On each side of a quadcopter the front and rear arms end in free air, and play in their root screws lets the motors swing fore and aft. This part ties the two arms together.

- Datum: midway between the arms, 115.5 mm from the aircraft's centreline; x forward, y outward, mm.
- It lies against the arms' flat undersides. M3 screws come down through them at (±96.0, 12.5) and (±91.4, 5.9) and find their thread in this part.
- Below the arms there are 4.6 mm to the ground.
- The motor's torque of 0.35 N m, 126 mm from the root, puts about 3 N along the part.
- One arm may rise 3 mm more than the other, and the part must follow.
- It lies in the propellers' downwash.
- 800 a year, light.

The part should be stiff along its length and easy to bend up and down, which means a thin flat strip. I rout it from 2 mm carbon-epoxy sheet with the main fibres lengthwise.

In the middle it is 7.5 mm wide. Over the 183 mm between the inner screws it buckles at π² x 55,000 x 5 / 183² = 81 N, far above the 3 N in flight. A crash can exceed that. Being thin, it gives way when one arm rises more than the other, and being narrow, it blocks little of the downwash.

Toward the ends it widens to take two screws each. Two screws at an end fix the angle of the arm as well as the spacing. The holes are 4.2 mm, for steel press nuts, since 2 mm of laminate holds no thread. The inner edge is straight. The outline is the same at both ends, so one part fits either side of the aircraft.

The model, in build123d:

```python
"""Side brace."""

import math
from build123d import *

MOTOR_X, MOTOR_Y = 123.5, 149
ARM_ANGLE = 55
SIDES = (-1, 1)
BOTTOM_T = 3
ARM_T = 6
BRACE_T = 2
HEAD_H = 1.65
BOTTOM_Z = HEAD_H
ARM_Z = BOTTOM_Z + BOTTOM_T
MIDDLE_Z = ARM_Z + ARM_T
NUT_HOLE = 4.2
BRACE_SCREWS = [(-33, 10.5), (-41, 10.5)]
BRACE_Y = 115.5  # its straight inner edge
BRACE_EDGE = [(28, 7.5, 100), (66, 13.5, 60), (86, 15, 20), (98, 18.5, 3), (103.5, 13, 3), (94, 0, 3)]


def rounded(corners):
    """A polygon whose corners are (x, y, radius)."""
    with BuildSketch() as shape:
        Polygon(*[c[:2] for c in corners], align=None)
        for x, y, radius in corners:
            if radius:
                fillet(shape.vertices().sort_by_distance((x, y, 0))[0], radius)
    return shape.sketch


def both_ends(half):
    """The corners of an outline that is symmetric about the y axis, from those at +x."""
    return [(-x, y, r) for x, y, r in half[::-1]] + half


def motor_pad(a, b):
    """The top of an arm at its motor's axis, with x outward along the arm."""
    slant = math.radians(ARM_ANGLE)
    return Location((a * MOTOR_X, b * MOTOR_Y, MIDDLE_Z), (0, 0, math.degrees(math.atan2(b * math.sin(slant), a * math.cos(slant)))))


def from_arm(x, y):
    """Where a point of the front left arm lies in the frame."""
    return tuple((motor_pad(1, 1) * Pos(x, y)).position)[:2]


BRACE_HOLES = [from_arm(*at) for at in BRACE_SCREWS]

with BuildPart() as brace:
    extrude(rounded(both_ends(BRACE_EDGE)[::-1]), amount=BRACE_T)
    with Locations(*[(side * x, y - BRACE_Y) for x, y in BRACE_HOLES for side in SIDES]):
        Hole(NUT_HOLE / 2)

result = brace.part
```
